150,000 a year of this arm are needed, three to each hand gear puller. Datum is its pivot, a 5 mm bolt with a link clamped on either side over a 9 mm width.

Below the pivot, 49.5 mm down, it hooks inward behind a gear and carries 3.27 kN. On the largest gear, 75 mm, the rim lies 1 mm nearer the screw than the pivot does. The arm must then stand upright with its upper part leaning on the frame, at a point 24 mm above the pivot and 12 mm toward the screw.

Turned end for end, the same arm must hook outward behind a sleeve with a bore of 42 to 45 mm and not slip out. The tool packs in a carton 120 mm high, and the whole tool should stay under 500 g. Expect oil, dirt and rough handling.

The two contacts give the arm its S shape. Near the toe the inner edge stays outside the gear's rim; above the pivot it swings about 12 mm inward to meet the frame.

It is drop forged in C45 lying flat, then hardened and tempered, because I estimate 600 MPa at the toe's root, still to be tested. Both hooks are 8 mm thick and the shank is 6.5 mm. Sunk panels leave a 3.2 mm web between rims, which saves weight near the middle of the section, where bending is low. A round boss makes up the 9 mm at the pivot.

The toe projects 8 mm. Forging draft would leave its face ridged, so 1 mm is milled off flat, with a 2.3 mm radius at the root. The outward hook projects 8.5 mm and is undercut 10 degrees to hold in the sleeve. Overall length is 103 mm.

CAD program (CadQuery, mm):

```python
"""Jaw, drawn lying flat: its origin is the middle of the pivot, x points away from the screw and y up the arm."""

from math import degrees, radians, sqrt, tan
import cadquery as cq

PIVOT_HOLE = 5.3  # ISO 273 fine
BOSS_WIDTH = 9  # over the coined boss, between the links
DRAFT = 5  # on the flanks and the boss
SHANK_THICK, HOOK_THICK, JAW_BOSS_D, STEP_RUN, STEP_R = 6.5, 8, 14.5, 0.7, 1
WEB_THICK = 3.2  # both sides have the same panels
TOE_FACE, TOE_ROOT, TOE_TIP, TOE_STEP, HEEL = -49.5, 0.5, -7.5, -37.5, -58
TOE_STOCK = 1  # milled off the toe's face
TAIL_FACE, TAIL_ROOT, TAIL_TIP, TAIL_STEP, TAIL_TOP, TAIL_BACK = 37.5, 0, 8.5, 26, 44, -11
TAIL_CROWN, TAIL_UNDERCUT = 1, 10  # the undercut keeps a reversed jaw in bores of 38 to 50 mm
BELLY = ((0.6, -27), (-4.7, -7))  # the inner edge passes through these
THROAT, BACK_END = ((1.8, 19), (6.7, 2)), (10.5, -50)  # and the outer edge through these
EDGE_R, TIP_R, ROOT_R, TAIL_NOSE_R, TAIL_BACK_R = 0.8, 1.2, 2.3, 3.5, 6
RIM, PANEL_ENDS, PANEL_CORNERS, PANEL_DRAFT, PANEL_FILLET = 3.1, (-34, 22), (2.3, 2.7, 1.5), 15, 0.8


def round_corner(face, corner, radius):
    nearest = min(face.Vertices(), key=lambda v: (v.Center() - cq.Vector(*corner)).Length)
    return face.fillet2D(radius, [nearest])


def drafted(profile, height, angle):
    """A prism on a profile of smoothly joined lines and arcs, its flanks leaning inwards."""
    rise = cq.Vector(0, 0, height)
    inset = abs(height) * tan(radians(angle))
    flanks, rim = [], []
    for edge in profile.outerWire().Edges():
        low = [edge.positionAt(t) for t in (0, 0.5, 1)]
        probe = low[1] + edge.tangentAt(0.5).cross(cq.Vector(0, 0, inset))
        inward = profile.distance(cq.Vertex.makeVertex(*probe.toTuple())) < 1e-6
        turn = cq.Vector(0, 0, inset if inward else -inset)
        high = [point + edge.tangentAt(t).cross(turn) + rise for point, t in zip(low, (0, 0.5, 1))]
        if edge.geomType() == "LINE":
            flank = cq.Wire.makePolygon([low[0], low[2], high[2], high[0]], close=True)
            flanks.append(cq.Face.makeFromWires(flank))
            rim.append(cq.Edge.makeLine(high[0], high[2]))
        else:
            centre = edge.arcCenter()
            axis = (low[0] - centre).cross(low[1] - centre).normalized()
            section = cq.Wire.makePolygon([low[0], high[0], low[0] + rise], close=True)
            sector = cq.Solid.revolve(section, [], degrees(edge.Length() / edge.radius()), centre, centre + axis)
            flanks += [face for face in sector.Faces() if face.geomType() == "CONE"]
            rim.append(cq.Edge.makeThreePointArc(*high))
    end = cq.Face.makeFromWires(cq.Wire.assembleEdges(rim))
    return cq.Solid.makeSolid(cq.Shell.makeShell([profile, *flanks, end]))


def top_edges(half):
    """The edges of half a forging where its drafted flanks meet its top."""
    steep = tan(radians(DRAFT + 1))
    flanks = [face for face in half.faces().vals() if 0 < face.normalAt().z < steep]
    tops = [face for face in half.faces().vals() if face.normalAt().z > steep]
    top_rims = [edge for face in tops for edge in face.Edges()]
    return [edge for face in flanks for edge in face.Edges() if any(edge.isSame(rim) for rim in top_rims)]


def jaw_outline():
    toe_root, toe_tip = (TOE_ROOT, TOE_FACE + TOE_STOCK), (TOE_TIP, TOE_FACE + TOE_STOCK)
    tail_root, tail_tip = (TAIL_ROOT, TAIL_FACE + (TAIL_TIP - TAIL_ROOT) * tan(radians(TAIL_UNDERCUT))), (TAIL_TIP, TAIL_FACE)
    tail_back, tail_nose = (TAIL_BACK, TAIL_TOP), (TAIL_TIP, TAIL_TOP)
    wire = (
        cq.Workplane("XY")
        .moveTo(*toe_root)
        .threePointArc(*BELLY)
        .tangentArcPoint(tail_back, relative=False)
        .threePointArc(((TAIL_BACK + TAIL_TIP) / 2, TAIL_TOP + TAIL_CROWN), tail_nose)
        .lineTo(*tail_tip)
        .lineTo(*tail_root)
        .threePointArc(*THROAT)
        .tangentArcPoint(BACK_END, relative=False)
        .tangentArcPoint((0, HEEL), relative=False)
        .tangentArcPoint(toe_tip, relative=False)
        .close()
        .val()
    )
    outline = cq.Face.makeFromWires(wire)
    for corner, radius in ((toe_tip, TIP_R), (toe_root, ROOT_R), (tail_tip, TIP_R), (tail_root, ROOT_R),
                           (tail_nose, TAIL_NOSE_R), (tail_back, TAIL_BACK_R)):
        outline = round_corner(outline, corner, radius)
    return outline


def arc_middle(centre, start, end):
    return centre + ((start + end) / 2 - centre).normalized() * (start - centre).Length


def panel_outline(outline, end, end_r, boss_r):
    """A panel from one end to the boss, with a rim left along the outline and its corners rounded."""
    boss = JAW_BOSS_D / 2
    away = 1 if end > 0 else -1
    edges = [edge for edge in outline.Edges() if (edge.startPoint().y - end) * (edge.endPoint().y - end) < 0]
    sides = []
    for edge, inward in zip(sorted(edges, key=lambda edge: edge.Center().x), (1, -1)):
        centre = edge.arcCenter()
        facing = 1 if edge.Center().x > centre.x else -1
        side = edge.radius() + facing * inward * RIM

        # the corner at the panel's end
        y = end - away * end_r
        reach = side + facing * inward * end_r
        end_centre = cq.Vector(centre.x + facing * sqrt(reach**2 - (y - centre.y) ** 2), y, 0)
        on_end = cq.Vector(end_centre.x, end, 0)
        side_start = centre + (end_centre - centre).normalized() * side

        # the corner at the boss
        reach = side + facing * inward * boss_r
        along = ((boss + boss_r) ** 2 - reach**2 + centre.Length**2) / (2 * centre.Length)
        across = sqrt((boss + boss_r) ** 2 - along**2)
        axis = centre.normalized()
        foot, normal = axis * along, cq.Vector(-axis.y, axis.x, 0)
        boss_centre = max((foot + normal * across, foot - normal * across), key=lambda point: away * point.y)
        side_end = centre + (boss_centre - centre).normalized() * side
        on_boss = boss_centre.normalized() * boss

        sides.append([
            on_end, arc_middle(end_centre, on_end, side_start),
            side_start, arc_middle(centre, side_start, side_end),
            side_end, arc_middle(boss_centre, side_end, on_boss),
            on_boss,
        ])
    left, right = sides
    wire = (
        cq.Workplane("XY")
        .moveTo(left[0].x, left[0].y)
        .threePointArc(left[1], left[2])
        .threePointArc(left[3], left[4])
        .threePointArc(left[5], left[6])
        .threePointArc(arc_middle(cq.Vector(0, 0, 0), left[6], right[6]), right[6])
        .threePointArc(right[5], right[4])
        .threePointArc(right[3], right[2])
        .threePointArc(right[1], right[0])
        .close()
        .val()
    )
    return cq.Face.makeFromWires(wire)


def jaw_forging():
    outline = jaw_outline()
    steps = [(TAIL_STEP, HOOK_THICK / 2), (TAIL_STEP - STEP_RUN, SHANK_THICK / 2),
             (TOE_STEP + STEP_RUN, SHANK_THICK / 2), (TOE_STEP, HOOK_THICK / 2)]
    side = (  # both hooks are thicker than the shank
        cq.Workplane("YZ", origin=(-JAW_BOSS_D, 0, 0))
        .polyline([(HEEL - 1, -1), (-HEEL, -1), (-HEEL, HOOK_THICK / 2), *steps, (HEEL - 1, HOOK_THICK / 2)])
        .close()
        .extrude(2 * JAW_BOSS_D)
        .edges("|X")
        .edges(cq.selectors.BoxSelector((-JAW_BOSS_D, TOE_STEP - 1, 1), (JAW_BOSS_D, TAIL_STEP + 1, HOOK_THICK)))
        .fillet(STEP_R)
    )
    jaw = cq.Workplane(obj=drafted(outline, BOSS_WIDTH / 2, DRAFT)).intersect(side)
    jaw = jaw.newObject(top_edges(jaw)).fillet(EDGE_R)

    for end, radius in zip(PANEL_ENDS, PANEL_CORNERS):
        panel = panel_outline(outline, end, radius, PANEL_CORNERS[-1])
        panel = panel.translate(cq.Vector(0, 0, SHANK_THICK / 2))
        jaw = jaw.cut(cq.Workplane(obj=drafted(panel, (WEB_THICK - SHANK_THICK) / 2, PANEL_DRAFT)))
    jaw = (
        jaw.faces("|Z")
        .filter(lambda face: abs(face.Center().z - WEB_THICK / 2) < 0.01)
        .edges()
        .fillet(PANEL_FILLET)
    )

    boss = cq.Workplane("XY").circle(JAW_BOSS_D / 2).extrude(BOSS_WIDTH / 2, taper=DRAFT)
    jaw = jaw.union(boss).faces(">Z").edges().fillet(EDGE_R)
    return jaw.mirror("XY", union=True)


toe_cut = (  # the toe's face is milled flat
    cq.Workplane("XY")
    .center(TOE_TIP, TOE_FACE + ROOT_R)
    .slot2D(2 * (TOE_ROOT - TOE_TIP), 2 * ROOT_R)
    .extrude(HOOK_THICK, both=True)
)
pivot = cq.Workplane("XY").circle(PIVOT_HOLE / 2).extrude(BOSS_WIDTH, both=True)

result = jaw_forging().cut(toe_cut).cut(pivot)
```
